A tall brace of 2 mm sheet stands on two folded feet, and each foot is held down by two M8 bolts with heads 13 mm wide. We need a part that lies on the foot under those heads and makes the foot hold along its whole length. The foot's flat is 114 mm long and 20 mm wide between its free edge and the start of the bend, which has an inside radius of 2 mm. The bolts pass through 9 mm holes midway across the flat, 10 and 100 mm from its front end. The brace's wall rises from the bend and tugs at it with about 100 N, up and down, up to 140 times a minute. Nothing limits the height but the bolts: keep below 8 mm. The place is dry and hidden. Two feet to a machine, 400 machines: 800 pieces a year.

Held by two heads 90 mm apart, a 2 mm foot can lift between them and flex at the bend each time the wall tugs. A stiff bar on top prevents that. At 5 mm thick it is (5/2)³, or about 16 times, as stiff as the sheet for the same width, and it leaves room under the 8 mm limit.

Its width matters most. At 19.5 mm, centred on the bolts, its edge comes to within 0.25 mm of the bend. The foot is pressed flat right up to there. But M8 bolts in 9 mm holes let bar and foot shift 0.5 mm each, and at worst the bar's edge would ride 0.75 mm onto the radius. So before the bolts are tightened, the bar is pushed away from the bend until it is flush with the foot's free edge or its holes stop it: its edge then lies 0.25 to 0.5 mm clear of the bend. It runs the full 114 mm of the foot.

Two 9 mm holes and corners of 2 mm radius are all else it has. It is laser cut from S235 and zinc plated, and fits either foot.

The model, in build123d:

```python
"""Brace bar. It lies on z = 0, centred on x = 0; y runs rearward from the brace's front face, 6 mm in front of the bar and the foot."""

import math
from build123d import *

CLEAR = {3: 3.4, 4: 4.5, 5: 5.5, 6: 6.6, 8: 9, 10: 11}
POST_FOOT_Y = (66, 190)
LIFT_BOLT_Y = (82, 172)
BRACE_Y = POST_FOOT_Y[0]
BRACE_D = 120
BRACE_RELIEF = 6
BRACE_BAR_W = 19.5
BRACE_BAR_T = 5
Z = Vector(0, 0, 1)


def traced(corners, off=0, closed=False):
    """Lines and arcs along corners (x, y, radius), moved to their left by off."""
    points, edges, stops = [Vector(c[0], c[1]) for c in corners], [], []
    for k, p in enumerate(points):
        ends = not closed and k in (0, len(points) - 1)
        a, b = (p - points[k - 1]).normalized(), (points[(k + 1) % len(points)] - p).normalized()
        a, b = (a, b) if not ends else (b, b) if k == 0 else (a, a)
        left_a, left_b, turn = Z.cross(a), Z.cross(b), math.atan2(a.cross(b).Z, a.dot(b))
        radius = corners[k][2] if len(corners[k]) > 2 and not ends else 0
        if radius:
            back = radius * math.tan(abs(turn) / 2)
            stops.append((p - a * back + left_a * off, p + b * back + left_b * off, a))
        else:
            stops.append((q := p + (left_a + left_b) * (off / (1 + math.cos(turn))), q, None))
    for k, (start, end, way) in enumerate(stops):
        if way is not None:
            edges.append(Edge.make_tangent_arc(start, way, end))
        if closed or k < len(stops) - 1:
            edges.append(Edge.make_line(end, stops[(k + 1) % len(stops)][0]))
    return edges


def outline(corners, off=0):
    """The face within corners (x, y, radius), which run anticlockwise; off shrinks it."""
    return Face(Wire(traced(corners, off, closed=True)))


def pad(plane, face, start, end, mode=Mode.ADD):
    """Extrudes a face drawn on plane from start to end along its normal."""
    extrude(plane.offset(start) * face, end - start, plane.z_dir, mode=mode)


def rect(x0, x1, y0, y1, r=0):
    return outline([(x0, y0, r), (x1, y0, r), (x1, y1, r), (x0, y1, r)])


def holes(plane, points, d, depth=None):
    with Locations(plane), Locations(*points):
        Hole(d / 2, depth)


with BuildPart() as bar:
    pad(Plane.XY, rect(-BRACE_BAR_W / 2, BRACE_BAR_W / 2, BRACE_RELIEF, BRACE_D, 2), 0, BRACE_BAR_T)
    holes(Plane.XY, [(0, y - BRACE_Y) for y in LIFT_BOLT_Y], CLEAR[8])

result = bar.part
```
